This tube leads wires through the middle of a robot joint and carries the joint's angle encoder. It turns with the output.

- Datum: z = 0 at the stop in the output flange.
- Flange: 20 mm H7 bore from z = 0 to 10.5. The tube must never slip in it.
- Hollow motor shaft round the tube: 24 mm bore, z = 11.1 to 132.4, up to 2,020 rpm. No contact is allowed.
- Encoder ring: 20 mm bore, at z = 133.6 to 136.6, slid on from the far end and set by hand. Below it the tube must leave 2 mm free, though the motor shaft's end stops the ring after 1.2 mm.
- Ball bearing 20 × 27 × 4 at z = 140.2 to 144.2, slid on; a roof stands at z = 145.7.
- Wires: a 5.4 mm bundle that twists a full turn each way.
- Load: only bearing drag and the wires' twist.
- Needed: 6,000 a year.

Loads are small; straightness and clean seats matter. Drawn 6063-T6 tube, 22 mm outside and 18 mm inside, needs turning only at its ends. It leaves 1 mm all round to the spinning shaft, and the wires have more than three times their bundle's width.

The flange end is 20.05 mm across, a press fit that needs no screw or glue. Its shoulder starts at z = 10.8, 0.3 mm clear of the flange, so the tube's end face alone sets its depth.

The far end is 19.98 mm, so that encoder ring and bearing slide on. This seat starts at z = 131.1, which leaves 2.5 mm free below the ring. Of that the ring can use 1.2 mm for setting its gap, before it meets the motor shaft's end. The tube ends flush with the bearing at z = 144.2, 1.5 mm under the roof. Chamfers of 0.3 mm break the ends.

The model, in CadQuery:

```python
"""Large cable tube. Here z = 0 lies 4.5 mm above the brief's datum, so the tube runs from z = -4.5 to 139.7."""

import cadquery as cq

FIT = 0.02
SEAL_WIDTH = 4
BULKHEAD = 4
WASHER = 1
SHIM = 0.5
DISC = 0.6
DISC_HUB = 3
ENCODER_GAP = 1.2
ENCODER_RING = 3
CHIP_HEIGHT = 1
RING_GAP = 0.5
TUBE_STEP = 2.5
BOARD = 1.6
TUBE_BEARING = 4
BUSH_GAP = 0.5

tube = (18, 22, 20)
tube_press = 0.05
rear = (30, 42, 7)
snap = (1.5, 2.3, 0.6)
winding = 5.5
clip = 1.5
clip_edge = 3.3
star = 2
hub = 6
snap_edge = 1.5

lip = 10
gear_length = 44
stack = 35

# the levels of the module's parts, stacked up from the output
gear_seat = lip + gear_length
floor = gear_seat + BULKHEAD
stator_z = floor + 1 + winding
brake_z = stator_z + stack + winding
clip_z = brake_z + 2 * WASHER + star + SHIM
rear_z = clip_z + clip + clip_edge
rear_top = rear_z + rear[2]
disc_z = rear_top + snap[0] + snap_edge
ring_z = disc_z + DISC_HUB + DISC + ENCODER_GAP
board_z = ring_z + ENCODER_RING + RING_GAP + CHIP_HEIGHT
board_top = board_z + BOARD

# Pressed into the output flange, H7/s6. On its other end the encoder ring and a bearing slide to their places.
bore, outer, tight, free = (d / 2 for d in (*tube[:2], tube[2] + tube_press, tube[2] - FIT))
start = 1.5 - hub
neck = lip - SEAL_WIDTH + 0.3
step = ring_z - TUBE_STEP
end = board_top + BUSH_GAP + TUBE_BEARING

profile = [
    (bore, start), (tight, start), (tight, neck), (outer, neck),
    (outer, step), (free, step), (free, end), (bore, end),
]

result = (
    cq.Workplane("XZ")
    .polyline(profile)
    .close()
    .revolve(360, (0, 0, 0), (0, 1, 0))
    .faces("<Z or >Z")
    .edges()
    .chamfer(0.3)
)
```
